A robot arm needs a base by which it can be bolted down, taken off and put back in the same place. Origin on the arm's vertical axis at the underside, x forward.

The arm's pedestal is a tube, 96 outside and 79 inside, with eight M4 threads in its end on an 87.5 circle, the first at 22.5° from x. Its end stands at z = 10. The support below has M8 threads at (-8, ±84) and (-140, ±44), and two 6 mm pins at (-76, ±78) that stand 10 mm high. Their spacing may be a few hundredths out.

A printed cover sits on top, at z = 12, from x = -128 to 70 and up to 73 to each side. It is held by three 4.2 mm tapping screws from below, at (58, 0) and (-98, ±46). The M8 heads must stay outside it. Arm and load weigh 22 kg and tilt the base by up to 140 N m. One a year.

The arm's base is a 12 mm plate of 6061-T6, 226 x 190, laser-cut to an outline that follows the cover and widens at the M8 screws. Each 9 mm hole has at least 11 mm from its centre to the nearest straight edge. Seat, slot and counterbores are milled, then the plate is tumbled and painted. Seat, pin hole and slot are masked, as a coat of paint would use up their play.

A tilt of 140 N m over one of the slanted rear edges, the worst way, puts about 565 N on the front screw opposite, so M8 is ample.

The pedestal stands in a 96.06 mm seat, 2 deep, which centres it. Its eight screws come from below with countersunk heads, flush with the support. The cover's screw heads sink into 9 mm counterbores, 6 deep, for the same reason.

Two round pin holes would jam if the pins' spacing were out. So the right pin has a 6.02 mm hole and fixes the position. The left one has a slot, 6.02 wide and 8 long, that points at the right pin and only stops rotation.

The part in build123d (millimetres):

```python
"""Foot plate."""

import math
from types import SimpleNamespace as Sizes
from build123d import *

PITCH = {2: 0.4, 2.5: 0.45, 3: 0.5, 4: 0.7, 5: 0.8, 6: 1, 8: 1.25, 10: 1.5}  # ISO 261 coarse
CLEAR = {2: 2.4, 2.5: 2.9, 3: 3.4, 4: 4.5, 5: 5.5, 6: 6.6, 8: 9}  # ISO 273 medium
SINK = 2.24  # ISO 10642 head across, in diameters
LEAD_IN = 0.5  # chamfer on bores, spigots and shaft ends
SLIP = 0.06  # play of a pilot, added to its seat
UP = (0, 0, 1)
DOWN = (0, 0, -1)


def polar(r, angle, z=0):
    return (r * math.cos(math.radians(angle)), r * math.sin(math.radians(angle)), z)


def circle_of(d, count, z=0, start=0):
    """The places of a bolt circle."""
    return [polar(d / 2, start + 360 * k / count, z) for k in range(count)]


def facing(at, way):
    """A place whose z axis points along way."""
    return Plane(at, z_dir=way).location


def outline(*points, on=Plane.XY):
    """A flat face through (u, v) points; a third number rounds that corner."""
    face = Face(Wire.make_polygon([p[:2] for p in points]))
    for radius in sorted({p[2] for p in points if len(p) > 2 and p[2]}):
        face = face.fillet_2d(radius, [v for v in face.vertices() if any(p[2:] == (radius,) and math.dist(p[:2], (v.X, v.Y)) < 1e-6 for p in points)])
    return on * (face if face.normal_at().Z > 0 else -face)


def half_section(*points):
    """The half section of a round piece through (diameter, z) points; a third number chamfers that corner."""
    line = []
    for before, point, after in zip(points[-1:] + points[:-1], points, points[1:] + points[:1]):
        here = Vector(point[0] / 2, point[1])
        line += [here + (Vector(p[0] / 2, p[1]) - here).normalized() * point[2] for p in (before, after)] if point[2:] else [here]
    return outline(*[(p.X, p.Y) for p in line], on=Plane.XZ)


def rod(d, at, way, length):
    return Solid.make_cylinder(d / 2, length, Plane(at, z_dir=way))


def drill(kind, size, spots, way, depth):
    """Holes from each spot along way. Kinds: plain and reamed (through), counterbore, dowel (reamed, blind), thread (through), tapped (blind), port (tapped in an extrusion's hole), sunk (for a countersunk screw), seat (a bore's lead-in)."""
    shape = [(size, 0), (size, depth), (0, depth)]
    if kind == "tapped":
        core, deep = round(size - PITCH[size], 1), depth + 3 * PITCH[size]
        shape = [(size, 0), (size, depth), (core, depth), (core, deep), (0, deep + 0.3 * core)]
    if kind == "dowel":
        core = round(size - 0.2, 1)
        shape = [(size, 0), (size, depth), (core, depth), (core, depth + 1), (0, depth + 1 + 0.3 * core)]
    if kind == "sunk":
        shape = [(SINK * size, 0), (CLEAR[size], (SINK * size - CLEAR[size]) / 2), (CLEAR[size], depth), (0, depth)]
    if kind == "seat":
        shape = [(size + 2 * LEAD_IN, 0), (size - 2 * LEAD_IN, 2 * LEAD_IN), (0, 2 * LEAD_IN)]
    tool = Solid.revolve(half_section((0, 0), *shape), 360, Axis.Z)
    add([facing(spot, way) * tool for spot in spots], mode=Mode.SUBTRACT)


def bore(d, spots, way, depth):
    """Round openings that are milled, cut or printed."""
    add([rod(d, spot, way, depth) for spot in spots], mode=Mode.SUBTRACT)


def seat(d, spots, way, depth):
    """A bored seat with a lead-in."""
    bore(d, spots, way, depth)
    drill("seat", d, spots, way, depth)


FOOT_T = 12
PILOT_DEEP = 2
FOOT_BOLTS = [(-8, 84, FOOT_T), (-8, -84, FOOT_T), (-140, 44, FOOT_T), (-140, -44, FOOT_T)]  # four M8
FOOT_DOWELS = [(-76, 78, FOOT_T), (-76, -78, FOOT_T)]  # two 6 mm pins
FOOT_PIN = Sizes(hole=6.02, slot=8)  # the right pin locates the foot; the left one only clocks it, in a slot that points at the right one
FOOT_SHELL_SCREWS = [(58, 0, FOOT_T), (-98, 46, FOOT_T), (-98, -46, FOOT_T)]
PEDESTAL = Sizes(od=96, bore=79, pcd=87.5, screw=5, cable_z=48, cable_d=16)
FOOT_SINK = 6


def dowel_slot():
    with BuildPart() as slot:
        with BuildSketch(Plane(FOOT_DOWELS[0])):
            SlotOverall(FOOT_PIN.slot, FOOT_PIN.hole, rotation=90)
        extrude(amount=-FOOT_T)
    return slot.part


pin_slot = dowel_slot()
side = [(-152, 58, 22), (-70, 95, 60), (22, 95, 30), (74, 42, 60)]
with BuildPart() as plate:
    extrude(outline(*[(x, -y, r) for x, y, r in side], *side[::-1]), FOOT_T, UP)
    bore(PEDESTAL.bore - 2, [(0, 0, 0)], UP, FOOT_T)
    seat(PEDESTAL.od + SLIP, [(0, 0, FOOT_T)], DOWN, PILOT_DEEP)
    drill("plain", CLEAR[8], FOOT_BOLTS, DOWN, FOOT_T)
    add(pin_slot, mode=Mode.SUBTRACT)
    drill("reamed", FOOT_PIN.hole, FOOT_DOWELS[1:], DOWN, FOOT_T)
    drill("sunk", PEDESTAL.screw - 1, circle_of(PEDESTAL.pcd, 8, 0, 22.5), UP, FOOT_T - PILOT_DEEP)
    drill("plain", CLEAR[4], FOOT_SHELL_SCREWS, DOWN, FOOT_T)
    drill("counterbore", 9, [(x, y, 0) for x, y, _ in FOOT_SHELL_SCREWS], UP, FOOT_SINK)

result = plate.part
```
